Two legs of a swing frame form an A, and without a tie they would slide apart on wet grass. Design that tie.

- The legs are 50 mm round tubes, each sloping 25° from the upright in the A's plane.
- The tie lies level across their outer faces.
- One M8 bolt through each leg holds it. The bolts are parallel, square to the A's plane and 1,204.5 mm apart.
- Pull in use is 350 N, and 525 N in test.
- It is not a place to stand, but a child of 440 N may try.
- It is outdoors all year and must not hold water.
- 20,000 a year; cost matters.

The pull is small, so I take a 25 × 2 tube in S235 and press its ends flat instead of welding on lugs. Each flat is two walls thick, 4 mm, and about 38 mm wide. Beside the 9 mm hole some 115 mm² is left, which 525 N loads to 5 MPa.

The flat is 40 mm long with the hole 15 mm from its end. That leaves 25 mm on the inner side, so the tube only swells back to round where the leg's surface has curved away. Pressed ends would trap rain, so a 3 mm cross hole drains the tube. Powder coat finishes it.

Left square, one corner at each end would stand about 12.5 mm off the round leg, where it can cut a child. So the flats' corners are rounded to 8 mm and the cut edges deburred. The rounded corner still stands about 9 mm off, but it is blunt.

What sets the tube's size is a child standing in the middle: 440 N × 1,204.5 / 4 = 132 N m if the ends give no help. A 22 × 1.2 tube would do for the pull, but the child loads it to about 340 MPa. S235 yields at 235 MPa, so that would bend it, and a warning won't keep a child off. The 25 × 2 tube costs some 0.6 kg more steel, but with a section modulus of 770 mm³ the same child loads it to 172 MPa. Each bolt grips 54 mm, the flat and the leg; washers and a lock nut make that 66 mm, so an M8 × 70 reaches. The instructions must still say that the tie is no place to stand.

The model, in FreeCAD:

```python
"""Brace."""

from math import atan2, cos, pi, radians, sin

import FreeCAD as App
import Part
from FreeCAD import Vector

HOLE = {6: 6.6, 8: 9}  # clearance holes for M6 and M8
SPREAD = 25
BAR_D, BAR_WALL = 25, 2  # the tie's tube, which bears a child standing on it
BRACE_AT, BRACE_FLAT, FLAT_EDGE = 1425, 40, 15
FLAT_CORNER = 8  # rounds the flats' corners, which stand off the round leg
BRACE_SPAN = 2 * BRACE_AT * sin(radians(SPREAD))
VENT = (120, 3)  # drains a tube whose ends are pressed shut

span = BRACE_SPAN
flat = BRACE_FLAT

half, width = span / 2 + FLAT_EDGE, pi * (BAR_D - BAR_WALL) / 2 + BAR_WALL
shut, round_again = half - flat, half - flat - 1.2 * BAR_D


def slot(a, r):
    """The slit's outline where the bar is pressed shut, with round ends of radius r at -a and a."""

    def at(y, z):
        return Vector(shut, y, z)

    return Part.Wire([
        Part.Arc(at(-a, r), at(-a - r, 0), at(-a, -r)).toShape(),
        Part.LineSegment(at(-a, -r), at(a, -r)).toShape(),
        Part.Arc(at(a, -r), at(a + r, 0), at(a, r)).toShape(),
        Part.LineSegment(at(a, r), at(-a, r)).toShape(),
    ])


def bar(wall):
    """Half the bar, from its middle to where it is pressed shut, set in by wall."""
    radius = BAR_D / 2 - wall
    r = max(2 * (BAR_WALL - wall), 0.1) / 2
    a = width / 2 - wall - r
    lean = atan2(r, a)

    def rim(angle):
        return Vector(round_again, radius * cos(angle), radius * sin(angle))

    # the circle is split into four arcs, one for each side of the slit
    turns = [pi - lean, pi + lean, 2 * pi - lean, 2 * pi, 3 * pi - lean]
    bore = Part.Wire([
        Part.Arc(rim(start), rim((start + end) / 2), rim(end)).toShape()
        for start, end in zip(turns, turns[1:])
    ])

    press = Part.makeLoft([bore, slot(a, r)], True)
    # turned to bring the tube's seam to the end of an arc
    tube = Part.makeCylinder(radius, round_again, Vector(0, 0, 0), Vector(1, 0, 0))
    tube = tube.rotated(Vector(0, 0, 0), Vector(1, 0, 0), -90)
    return press.fuse(tube)


# the outline trims the flat's end and corners, and stays just clear of its sides
outline = Part.makeBox(
    2 * half, width + 0.4, BAR_D, Vector(-half, -(width + 0.4) / 2, -BAR_D / 2)
)
upright = [e for e in outline.Edges if abs(e.tangentAt(e.FirstParameter).z) > 0.99]
outline = outline.makeFillet(FLAT_CORNER, upright)
slit = Part.Face(slot(width / 2 - BAR_WALL, BAR_WALL)).extrude(Vector(flat + 1, 0, 0)).common(outline)
part = bar(0).fuse(slit).cut(bar(BAR_WALL))
part = part.fuse(part.mirror(Vector(0, 0, 0), Vector(1, 0, 0)))

reach = BAR_D / 2 + 2
bolts = [
    Part.makeCylinder(HOLE[8] / 2, 2 * reach, Vector(side * span / 2, 0, -reach))
    for side in (-1, 1)
]
vent = Part.makeCylinder(VENT[1] / 2, 2 * reach, Vector(VENT[0], -reach, 0), Vector(0, 1, 0))

result = part.cut(bolts[0]).cut(bolts[1]).cut(vent)
Part.show(result)
```
